This cover closes the belt drive on the left side of a welding robot's fork, close to the arc. The arm must stay slim, so it may stand at most 28 off the cheek.

Datum: the cheek's milled face, z outward, x forward with the bend axis at (970, 0), y down. The cheek's edge runs through (478, 68), (605, 91) and (900, 52), round a 52 radius about the bend axis, and back by (935, −52), (760, −36) and (478, −68), with smooth corners. Start at x = 490 or later. M4 threads: (512, 64), (615, 80), (725, 67), (820, 55), (910, 45), (520, −59), (660, −41), (790, −33), (905, −42). Pulleys at (569, 42) and (970, 0) and their belt reach z = 19.5. It must be possible to drain the case near (942, −8) with the cover on. 400 a year.

The pulleys reach 19.5 and the limit is 28. A height of 25 with a 4 mm wall leaves 21 inside, 1.5 clear of the moving parts.

The edge is one long curve, which a pattern gives for nothing, so I choose an A356 sand casting. The outline follows the cheek's from x = 494, with draft on the sides and a 13 mm round along the crown. Near that end it lies up to 3 inside the cheek's lower edge and stands 2 past the upper one.

The nine screws lie near the edge. Each sits in a notch that opens to the side, on a floor 8 mm thick with an 8.5 mm spot face. Inside, the screw's boss follows the notch's flared sides out to the side wall and keeps 4 of metal beside them. A round boss would leave only 1.8 at (512, 64), where the hollow runs into a sharp corner between boss and side wall, and that is too thin to cast in sand. The corners that remain have 4 on both sides, so the foundry's usual round there only adds metal. The heads stay below the crown, where they cannot catch on a workpiece. The rim is milled flat to close on the cheek. An M4 thread through the crown at (942, −8) takes a drain screw.

The model, in build123d:

```python
"""Left cover."""

import math
from dataclasses import dataclass
from functools import cache
from itertools import groupby
from build123d import *

FOREARM_LENGTH = 970  # x of the bend axis
WORLD = Location()
STOCK = 3  # sets the default height of a cut; this cover has 2 of stock on its rim and 1.5 in its notches
DRAFT = 1.5
COARSE = {3: 0.5, 4: 0.7, 5: 0.8, 6: 1, 8: 1.25, 10: 1.5, 12: 1.75}  # ISO 261 pitches
CLEARANCE = {3: 3.4, 4: 4.5, 5: 5.5, 6: 6.6, 8: 9, 10: 11, 12: 13.5, 16: 18}  # ISO 273 medium holes, but M16's is 17.5 there
WAYS = {"+X": (1, 0, 0), "-X": (-1, 0, 0), "+Y": (0, 1, 0), "-Y": (0, -1, 0), "+Z": (0, 0, 1), "-Z": (0, 0, -1)}
SKETCH_PLANES = {"X": Plane.YZ, "Y": Plane.XZ, "Z": Plane.XY}


def spot(up, level, at=(0, 0)):
    """The point at level along the axis of up; at holds its other two coordinates."""
    k = "XYZ".index(up[1])
    return Vector(*at[:k], level, *at[k:])


def frame(up, level, at=(0, 0)):
    """A place at that point, with its z along up."""
    return Plane(spot(up, level, at), x_dir=WAYS["+Y" if up[1] == "X" else "+X"], z_dir=WAYS[up]).location


def polar(radius, angle, centre=(0, 0)):
    return centre[0] + radius * math.cos(math.radians(angle)), centre[1] + radius * math.sin(math.radians(angle))


def oblong(u0, u1, v0, v1, radius):
    return [(u0, v0, radius), (u1, v0, radius), (u1, v1, radius), (u0, v1, radius)]


def inset(corners, by):
    """The same corners, with every side moved in."""
    moved = []
    for before, here, after in zip(corners[-1:] + corners, corners, corners[1:] + corners[:1]):
        a, b = ((Vector(*p[:2]) - Vector(*here[:2])).normalized() for p in (before, after))
        turn = b.cross(a).Z
        corner = Vector(*here[:2]) + (a + b) * (by / turn)
        moved.append((corner.X, corner.Y, max(here[2] - by * math.copysign(1, turn), 0) if here[2] else 0))
    return moved


def banded(circles):
    """The face inside a band laid anticlockwise round circles (u, v, r); a negative r is a hollow, 0 a corner."""
    spans = []
    for a, b in zip(circles, circles[1:] + circles[:1]):
        normal = math.degrees(math.atan2(b[1] - a[1], b[0] - a[0]) - math.acos((a[2] - b[2]) / math.dist(a[:2], b[:2])))
        spans.append((Vector(polar(a[2], normal, a)), Vector(polar(b[2], normal, b))))
    with BuildSketch() as sketch:
        with BuildLine():
            for (start, end), (following, _) in zip(spans, spans[1:] + spans[:1]):
                Line(start, end)
                if (following - end).length > 1e-6:
                    TangentArc(end, following, tangent=end - start)
        make_face()
    return sketch.face()


def outline(corners):
    """The face inside corners (u, v, radius), listed anticlockwise."""
    circles = []
    for before, here, after in zip(corners[-1:] + corners, corners, corners[1:] + corners[:1]):
        a, b = ((Vector(*p[:2]) - Vector(*here[:2])).normalized() for p in (before, after))
        turn = b.cross(a).Z
        centre = Vector(*here[:2]) + (a + b) * (here[2] / abs(turn))
        if not circles or math.dist(circles[-1][:2], (centre.X, centre.Y)) > 1e-6:
            circles.append((centre.X, centre.Y, math.copysign(here[2], turn)))
    return banded(circles)


def slab(up, start, end, shape, edge=0, draft=DRAFT):
    """An outline drawn along up from start to end, with draft, and its far edge rounded."""
    plane = SKETCH_PLANES[up[1]]
    with BuildPart() as part:
        extrude(shape if isinstance(shape, Face) else outline(shape), abs(end - start), taper=draft)
        if edge:
            fillet(max(part.faces().filter_by(Plane.XY), key=lambda face: abs(face.center().Z)).edges(), edge)
        if part.part.center().Z * plane.z_dir.dot(Vector(WAYS[up])) < 0:
            mirror(about=Plane.XY, mode=Mode.REPLACE)
    return Pos(spot(up, start)) * plane.location * part.part


def turned(profile, place=WORLD):
    """A body of revolution about z from points (diameter, z) or (diameter, z, corner radius)."""
    with BuildPart() as part:
        with BuildSketch(Plane.XZ) as sketch:
            Polygon(*[(p[0] / 2, p[1]) for p in profile], align=None)
            for d, z, radius in (p for p in profile if len(p) == 3):
                fillet(sketch.vertices().sort_by_distance((d / 2, z, 0))[0], radius)
        revolve(axis=Axis.Z)
    return part.part if place is WORLD else place * part.part


@dataclass
class Feature:
    """Cut from the side up, at each point of at, with its floor (holes: their mouth) at level."""
    name: str
    up: str
    level: float
    at: list

    def places(self, above=0):
        return [frame(self.up, self.level, p) * Pos(0, 0, above) for p in self.at]


@dataclass
class Pad(Feature):
    """A milled face or window."""
    size: tuple
    high: float = STOCK + 2
    corner: float = 10

    def shape(self):
        u, v = self.size
        return slab("+Z", 0, self.high, oblong(-u / 2, u / 2, -v / 2, v / 2, self.corner), draft=0)


@dataclass
class Seat(Feature):
    """A round face or bore. cored: the hole that the blank has; spigot: what stays standing; lead: the chamfer of a fit."""
    d: float
    high: float = STOCK + 2
    cored: float = 0
    lead: float = 0
    spigot: float = 0

    def shape(self):
        mouth = [(self.d, self.high - self.lead)] if self.lead else []
        return turned([(self.spigot, 0), (self.d, 0), *mouth, (self.d + 2 * self.lead, self.high), (self.spigot, self.high)])


@dataclass
class Drilled(Feature):
    d: float
    depth: float
    ream: bool = False
    over: float = 0  # metal that stands above the mouth
    flat: bool = False  # its floor is a shoulder

    def shape(self):
        return turned([(0, self.over), (0, -self.depth - point(self.d) * (not self.flat)), (self.d, -self.depth), (self.d, self.over)])


@dataclass
class Tapped(Feature):
    d: float
    depth: float

    def core(self):
        """The tap drill, and its depth."""
        return round(self.d - COARSE[self.d] + 0.01, 1), self.depth + 3 * COARSE[self.d]

    def shape(self):
        core, deep = self.core()
        return turned([(0, 0), (0, -deep - point(core)), (core, -deep), (core, -self.depth), (self.d, -self.depth), (self.d, 0)])

    def threads(self):
        return [thread(False, self.d, COARSE[self.d], a.position, b.position) for a, b in zip(self.places(), self.places(-self.depth))]


def point(d):
    """The length of a 140 degree drill point."""
    return d / 2 * math.tan(math.radians(20))


def cuts(features):
    return [place * shape for feature in features for shape in [feature.shape()] for place in feature.places()]


def machined(blank, rooms, features):
    """A blank, less its cored rooms, less its machined features."""
    with BuildPart() as part:
        add(blank)
        for room in rooms:
            add(room, mode=Mode.SUBTRACT)
        for _, alike in groupby(features, key=lambda feature: feature.up if isinstance(feature, Tapped) else feature):
            add(cuts(alike), mode=Mode.SUBTRACT)
    return part.part


def thread(male, d, pitch, start, end):
    ends = [list(p) if isinstance(p, Vector) else [0, 0, p] for p in (start, end)]
    return {"male": male, "d": d, "pitch": pitch, "from": ends[0], "to": ends[1]}


COVER_WALL, COVER_GRIP = 4, 8


def cover_blank(shape, high, edge, screws, openings):
    """The solid cover with a notch for each screw, open toward its angle in openings; and the cover's hollow."""
    radius = 6.5 + (high - COVER_GRIP) * math.tan(math.radians(2))
    with BuildPart() as part:
        add(slab("+Z", -2, high, shape, edge))
        for at, angle in zip(screws, openings):
            add(slab("-Z", high + 1, COVER_GRIP + 1.5, banded([(*at, radius), (*polar(14, angle, at), radius + 2)]), 2, 2), mode=Mode.SUBTRACT)
    with BuildPart() as hollow:
        add(slab("+Z", -2, high - COVER_WALL, inset(shape, COVER_WALL), edge - COVER_WALL))
        for at, angle in zip(screws, openings):  # each boss follows its notch, one wall outside it
            add(slab("-Z", high + 1, -5, banded([(*at, radius + COVER_WALL), (*polar(14, angle, at), radius + COVER_WALL + 2)]), draft=2), mode=Mode.SUBTRACT)
    return part.part, hollow.part


def cover_cuts(centre, size, screws):
    return [Pad("rim", "-Z", 0, [centre], size, 3, 25), Drilled("screw holes", "-Z", 0, screws, CLEARANCE[4], COVER_GRIP + 2), Seat("spot faces", "+Z", COVER_GRIP, screws, 8.5, 2)]


FORK_END = 52
FORK_COVER_START, FORK_COVER_HIGH = 494, 25
FORK_COVER_SCREWS = [(512, -64), (615, -80), (725, -67), (820, -55), (910, -45), (520, 59), (660, 41), (790, 33), (905, 42)]
COVER_PLUG = (942, 8)  # a screw closes this hole, through which the belt case is drained


def fork_outline(start, corner=0):
    """The side view of the fork from x = start."""
    end = FOREARM_LENGTH + FORK_END
    return [(start, -68, corner), (605, -91, 240), (900, -FORK_END, 600), (end, -FORK_END, FORK_END), (end, FORK_END, FORK_END),
            (935, FORK_END, 500), (760, 36, 900), (start, 68, corner)]


def fork_cover_cuts(side):
    plug = [(COVER_PLUG[0], COVER_PLUG[1] * side)]
    return [*cover_cuts((752, -10 * side), (590, 190), [(x, z * side) for x, z in FORK_COVER_SCREWS]), Tapped("drain screw", "+Z", FORK_COVER_HIGH, plug, 4, COVER_WALL + 2)]


@cache
def fork_cover_blank(side):
    """side: 1 with y up, like the outline, screws and plug above; -1 mirrored to y down, which is this cover."""
    solids = cover_blank(fork_outline(FORK_COVER_START, 22), FORK_COVER_HIGH, 13, FORK_COVER_SCREWS, [math.copysign(90, z) for x, z in FORK_COVER_SCREWS])
    return [solid if side > 0 else solid.mirror(Plane.XZ) for solid in solids]


blank, hollow = fork_cover_blank(-1)

result = machined(blank, [hollow], fork_cover_cuts(-1))
```
